People lean on the side of this transport robot, and its thin right-hand skin must not be pushed onto the turning tyre: allow for 150 N. Take x forward from the axle, y outward to the right from the centreline, and z up from the ground. The tyre is 200 mm across, its outer face at y 220, its axle at z 100 and moving 20 mm up or down; the gear case beside it spans x -110 to 162. The frame's wall has its outer face at y 95, with M5 threads at x 196 and 213, z 150, and at x -138 and -155, z 64. Three of the skin's eight magnets, each with a locating pin, need steel behind them at y 229, at x 150, z 150 and at x ±70, z 64. The skin also bulges inward to y 226 within 107 mm of x 0, z 201, and has a slot above z 171 ahead of x 97. Make 800 a year.

A strap that bridges the wheel from wall to wall needs no support near the tyre. I cut it 30 mm wide from 4 mm S355, bend it into a hat shape with a foot at each end, and zinc-plate it. Steel is needed anyway for the magnets.

With its outer face at y 229, the strap's inner face is 5 mm from the tyre. Over the 294 mm span, 150 N bends it by about 2.4 mm if its ends were free to turn, at 138 MPa, so it should stay clear. A push test should confirm that. Beside the tyre but above the strap, the skin has no steel behind it, and its bulge is only 6 mm from the tyre. My sum doesn't cover a push there, so the test must also put 150 N on the bulge. If the skin touches the tyre, the bulge must be stiffened before the robot is released.

The strap runs low, at z 64, to pass under the skin's bulge, then climbs to z 150 at the front, where it stays below the slot and meets the wall's threads. The legs stand at x -118 and 176, just clear of the gear case. Three 6.5 mm holes take the magnets' pins.

The part in build123d (millimetres):

```python
"""Right wheel guard. Y points to the left here, so the guard lies at negative Y."""

import functools
import math
from typing import NamedTuple
from build123d import *

SIDE = 236
SKIN = 3
MAGNET_T = 4
PEG_HOLE = 6.5
PLATE = 10
BAY_Y = 85
WALL_Y = BAY_Y + PLATE
STRAP_T, STRAP_R, STRAP_W, STRAP_FOOT = 4, 6, 30, 45  # the wheel guard is a strap between the tyre and the side skin
STRAP_FRONT, STRAP_REAR, STRAP_RAMP = (176, 150), (-118, 64), (84, 134)  # x and middle height of each leg; x where it begins and ends its climb
STRAP_MAGNETS = [(150, STRAP_FRONT[1]), (70, STRAP_REAR[1]), (-70, STRAP_REAR[1])]
PITCH = {3: 0.5, 4: 0.7, 5: 0.8, 6: 1, 8: 1.25}
CLEARANCE = {2.9: 3.4, 3: 3.4, 4: 4.5, 5: 5.5, 6: 6.6, 8: 9}
LEFT = (0, 1, 0)
SIDES = (1, -1)  # left, right
ON_END = (Align.CENTER, Align.CENTER, Align.MIN)


class Screws(NamedTuple):
    """A set of like screws; grip: from under the head to where the tapped piece begins."""
    standard: str
    size: float
    length: float
    grip: float
    places: list

    @property
    def depth(self):
        return math.ceil(self.length - self.grip + 2 * PITCH[self.size])

    def first(self, count):
        return self._replace(places=self.places[:count])

    def at(self, frames):
        return self._replace(places=[frame * place for frame in frames for place in self.places])

    def within(self, frame):
        return self.at([frame.inverse()])


def facing(way, points):
    return [Location(Plane(point, z_dir=way)) for point in points]


def both(way, points):
    """Places on the left, then their mirror images."""
    return [place for s in SIDES for place in facing((way[0], s * way[1], way[2]), [(x, s * y, z) for x, y, z in points])]


def side_seat(side, x, z, face=SIDE):
    return Plane((x, side * (face - SKIN), z), (1, 0, 0), (0, side, 0))


STRAP_SEATS = [[side_seat(s, x, z) for x, z in STRAP_MAGNETS] for s in SIDES]
STRAP_SCREWS = Screws("ISO7380", 5, 12, STRAP_T, both(LEFT, [(x + way * reach, WALL_Y + STRAP_T, z) for way, (x, z) in zip(SIDES, (STRAP_FRONT, STRAP_REAR)) for reach in (20, 37)]))


def bore(places, d, top, bottom):
    """Round holes from top to bottom, measured along each place's z."""
    with Locations(*[place * Pos(0, 0, min(top, bottom)) for place in places]):
        Cylinder(d / 2, abs(top - bottom), align=ON_END, mode=Mode.SUBTRACT)


def clear(*sets):
    for screws in sets:
        bore(screws.places, CLEARANCE[screws.size], 0.5, -screws.grip - 0.5)
        if screws.standard == "ISO10642":
            head = 1.12 * screws.size
            with Locations(*[place * Pos(0, 0, 0.5 - head) for place in screws.places]):
                Cone(0.5, head + 0.5, head, align=ON_END, mode=Mode.SUBTRACT)


def strip(points, t, r=None):
    """The section of a sheet of thickness t, bent to an inside radius r along its middle line."""
    points, r = [Vector(p) for p in points], r or t
    ways = [(b - a).normalized() for a, b in zip(points, points[1:])]
    pairs = list(zip(ways[:1] + ways, ways + ways[-1:]))
    mitres = [Vector(-(a + b).Y, (a + b).X) * (t / 2 / (1 + a.dot(b))) for a, b in pairs]
    with BuildSketch() as section:
        Polygon(*[p - m for p, m in zip(points, mitres)], *[p + m for p, m in zip(points, mitres)][::-1], align=None)
        for p, m, (a, b) in list(zip(points, mitres, pairs))[1:-1]:
            inside = m if a.cross(b).Z > 0 else -m
            for corner, radius in ((p + inside, r), (p - inside, r + t)):
                fillet(section.vertices().sort_by_distance(corner)[0], radius)
    return section.sketch


def bent(plane, points, t, width, r=None, mode=Mode.ADD):
    """A bent strip whose section lies in plane, centred on it."""
    extrude(plane * strip(points, t, r), amount=width / 2, both=True, mode=mode)


def peg_hole(seat, t, frame=Pos()):
    bore([frame.inverse() * seat.location], PEG_HOLE, 0.5 - MAGNET_T, -MAGNET_T - t - 0.5)


def side_plane(y):
    """Sketches on it read (x, z); it looks toward -Y."""
    return Plane.XZ.offset(-y)


def left_of(screws):
    return screws.first(len(screws.places) // 2)


@functools.cache
def make_left_wheel_guard():
    """Spans the wheel from the wall, and keeps the side skin off the tyre."""
    (front, high), (rear, low), half = STRAP_FRONT, STRAP_REAR, STRAP_W / 2
    y0, y1 = WALL_Y + STRAP_T / 2, SIDE - SKIN - MAGNET_T - STRAP_T / 2
    with BuildPart() as guard:
        bent(Plane.XY.offset((high + low) / 2), [(front + STRAP_FOOT, y0), (front, y0), (front, y1), (rear, y1), (rear, y0), (rear - STRAP_FOOT, y0)], STRAP_T, high - low + 2 * STRAP_W, STRAP_R)
        with BuildSketch(side_plane(SIDE)) as outline:
            edges = [[(rear - 2 * STRAP_FOOT, low + up * half), (STRAP_RAMP[0] - up * half, low + up * half), (STRAP_RAMP[1] - up * half, high + up * half), (front + 2 * STRAP_FOOT, high + up * half)] for up in (-1, 1)]
            Polygon(*edges[0], *edges[1][::-1], align=None)
            fillet(outline.vertices().filter_by_position(Axis.X, rear, front), half)
        extrude(amount=SIDE - BAY_Y, mode=Mode.INTERSECT)
        for seat in STRAP_SEATS[0]:
            peg_hole(seat, STRAP_T)
        clear(left_of(STRAP_SCREWS))
    return guard.part


with BuildPart() as guard:
    add(make_left_wheel_guard().mirror(Plane.XZ))

result = guard.part
```
